A diamond-shaped sign goes on top of the motor, with its long diagonal across the shaft, so that it is seen from above. The artwork's diagonals are in a ratio of about 9 to 5.

It lies on painted aluminium, on a flat pad between the housing's front edge and the connector base. That leaves 31 mm along the shaft and 47 mm across it. The surface gets warm and is splashed with oil and coolant. Workers put it on by hand, one a motor, 20,000 a year.

I cut it from 0.2 mm self-adhesive PET film, which stands oil and warmth and needs no holes in the housing. The outline is drawn on diagonals of 27 and 15 mm. That keeps the artwork's ratio and leaves about 16 mm of the pad's length free, so a hand-placed label doesn't run over an edge.

A diamond's points are its weak spots, as they lift first. I round them all: 0.6 mm at the two sharp ones and 1 mm at the two blunt ones. This shortens the finished label to about 26 x 15 mm. A plain steel-rule die is enough for such an outline.

The part in CadQuery (millimetres):

```python
"""Diamond label."""

import cadquery as cq

LABEL_T = 0.2
DIAMOND_SIZE = (15, 27)

points = [(DIAMOND_SIZE[0] / 2, 0), (0, DIAMOND_SIZE[1] / 2), (-DIAMOND_SIZE[0] / 2, 0), (0, -DIAMOND_SIZE[1] / 2)]

label = (
    cq.Workplane("XY")
    .polyline(points)
    .close()
    .extrude(LABEL_T)
    .edges("<X or >X")
    .fillet(1)
    .edges("<Y or >Y")
    .fillet(0.6)
)

result = label
```
